A round floor robot of 3.4 kg runs into furniture at 0.3 m/s, and this part is what hits. It covers the front half, moves back 4 mm and 2.5 mm to each side, and must clear a 20 mm door sill at the nose. Measured from the robot's centre on the floor, nose toward −y, the rear flank that it continues has a radius of 175 mm at z 15 and 174 at z 78, and starts at y 16. Inside lie a deck of radius 166.6 at z 71 to 73 and a lid of radius 163 up to z 78. Two sprung levers push forward at (±66, −156), z 32 to 36. A retainer is screwed on from below, at z 25. A soft strip 10 mm high is bonded on at z 26.5. A sensor looks out forward through a 38 × 14 mm window at z 54, another to the right at y −28, z 49. Yearly need: 100,000.

The part takes knocks and shows, so it is moulded in ABS with a 2.2 mm wall that continues the rear flank.

- **Lower edge:** at the sides it reaches down to z 15. A 35° bevel lifts it to 21 at the nose, 1 mm over the sill.
- **Top lip:** its inner radius is 168.5, above the deck. That leaves 5.5 mm to the lid, and 1.5 when pushed in.
- **Rear ends:** they stop at y 10, so 2 mm stay open to the flank at full travel.
- **Retainer seats:** six bosses at radius 170.4, from z 25 to 32, with 1.7 mm pilot holes. They are short, so that little plastic stands behind the visible face.
- **Groove for the strip:** 5 mm high and 1 deep, cut straight along y, so that one front slide forms it together with the window.
- **Other slides:** one from inside frees the space above the bosses, and one from the right forms the side sensor's slot.

The model, in CadQuery:

```python
"""Bumper."""

import math
import cadquery as cq

DRAFT = 0.6
PILOT_S = 1.7
BOSS_S = 5
ROBOT_R = 175
RIM_R = 174
GROOVE_R = 168.5
SKIRT_Z = 15
TOP_Z = 78
SKIN, LIP_Z, RIM_ROUND = 2.2, 75.5, 4
BUMPER_END = 10
CHIN_Z, CHIN_SLOPE, CHIN_Y = 21, 35, 10  # the nose passes over a 20 sill; the cone of its bevel stands CHIN_Y behind the centre
CHIN_FLAT = [(-180, CHIN_Z + 0.3), (-150, 20.2), (-143, SKIRT_Z), (-180, SKIRT_Z)]  # y, z: at the very front the bevel is cut away
STRIP_Z = 26.5
TONGUE = (-160, 160, STRIP_Z - 2.5, STRIP_Z + 2.5)  # of the strip, in x and z
WINDOW_Z, WINDOW_W, WINDOW_H = 54, 38, 14
BELLY = 10
BUMPER_BOSS_R, BUMPER_BOSS_ANGLES, BUMPER_BOSS_Z, BUMPER_BOSS_TOP = 170.4, (-175, -146, -102, -78, -34, -5), 25, 32
EYES = [(-160, -28, 90), (43.5, 157, 0)]  # the first is the wall sensor; the second sits at the robot's rear and leaves no mark on this part
EYE_Z = 44


def tan(angle):
    return math.tan(math.radians(angle))


def polar(r, angle):
    return r * math.cos(math.radians(angle)), r * math.sin(math.radians(angle))


def turned(*profile, at=(0, 0)):
    """A profile of (r, z), revolved about an upright axis."""
    return cq.Workplane("YZ", origin=(*at, 0)).polyline(profile).close().revolve(360, (0, 0, 0), (0, 1, 0))


BUMPER_BOSSES = [polar(BUMPER_BOSS_R, a) for a in BUMPER_BOSS_ANGLES]


def skin_r(z):
    return ROBOT_R - (ROBOT_R - RIM_R) * (z - SKIRT_Z) / (TOP_Z - SKIRT_Z)


def drum(inset):
    """All that lies further in than inset under the robot's flank."""
    return turned((0, 0), (skin_r(0) - inset, 0), (skin_r(90) - inset, 90), (0, 90))


def flank():
    """The wall and rounded rim that bumper and top shell share."""
    wall = turned(
        (ROBOT_R - SKIN, SKIRT_Z),
        (ROBOT_R, SKIRT_Z),
        (RIM_R, TOP_Z),
        (GROOVE_R + 0.3, TOP_Z),
        (GROOVE_R, LIP_Z),
        (skin_r(LIP_Z) - SKIN, LIP_Z),
    )
    return wall.faces(">Z").edges(cq.selectors.RadiusNthSelector(-1)).fillet(RIM_ROUND)


def chin():
    """All that lies over the bevel under the nose."""
    r = lambda z: ROBOT_R + CHIN_Y + (z - CHIN_Z) / tan(CHIN_SLOPE)
    return turned((0, BELLY), (r(BELLY), BELLY), (r(30), 30), (r(30), 90), (0, 90), at=(0, CHIN_Y))


# wall, open to the rear
rear = (
    cq.Workplane("YZ")
    .polyline([(BUMPER_END, SKIRT_Z), (200, SKIRT_Z), (200, 90), (BUMPER_END - (90 - SKIRT_Z) * tan(DRAFT), 90)])
    .close()
    .extrude(200, both=True)
)
chin_flat = cq.Workplane("YZ").polyline(CHIN_FLAT).close().extrude(ROBOT_R, both=True)
bumper = flank().cut(rear).intersect(chin()).cut(chin_flat)

# bosses for the retainer
inside = drum(1)
for angle in BUMPER_BOSS_ANGLES:
    boss = (
        cq.Workplane("XY", origin=(0, 0, BUMPER_BOSS_Z))
        .moveTo((BUMPER_BOSS_R + ROBOT_R) / 2, 0)
        .slot2D(ROBOT_R - BUMPER_BOSS_R + BOSS_S, BOSS_S)
        .extrude(LIP_Z - BUMPER_BOSS_Z, taper=-0.5)
        .rotate((0, 0, 0), (0, 0, 1), angle)
    )
    bumper = bumper.union(boss.intersect(inside))

pilots = (
    cq.Workplane("XY", origin=(0, 0, SKIRT_Z))
    .pushPoints(BUMPER_BOSSES)
    .circle(PILOT_S / 2)
    .extrude(BUMPER_BOSS_TOP - 1 - SKIRT_Z)
)
bumper = bumper.cut(pilots)

# groove for the strip
x0, x1, z0, z1 = TONGUE
groove = (
    cq.Workplane("XZ", origin=((x0 + x1) / 2, -60, (z0 + z1) / 2))
    .rect(x1 - x0, z1 - z0)
    .extrude(200)
    .cut(inside)
)
bumper = bumper.cut(groove)

# room over the bosses
room = cq.Workplane("XY").circle(RIM_R - SKIN - 0.3).extrude(90)
for x, y in BUMPER_BOSSES:
    over_boss = (
        cq.Workplane("XY", origin=(x - 4.5, y - 4.5, BUMPER_BOSS_TOP))
        .rect(9, 80 - (y - 4.5), centered=False)
        .extrude(LIP_Z - BUMPER_BOSS_TOP)
    )
    bumper = bumper.cut(over_boss.intersect(room))

# window in the nose, flared at the outside
window = cq.Workplane("XZ", origin=(0, -168, WINDOW_Z)).slot2D(WINDOW_W, WINDOW_H).extrude(6, taper=-1)
flare = cq.Workplane("XZ", origin=(0, -172.8, WINDOW_Z)).slot2D(WINDOW_W, WINDOW_H).extrude(2.2, taper=-40)
bumper = bumper.cut(window).cut(flare)

# wall sensor
eye = cq.Workplane("ZY", origin=(-166, EYES[0][1], EYE_Z + 5)).slot2D(6 + 8, 8, 90).extrude(94, taper=-1)
bumper = bumper.cut(eye)

result = bumper
```
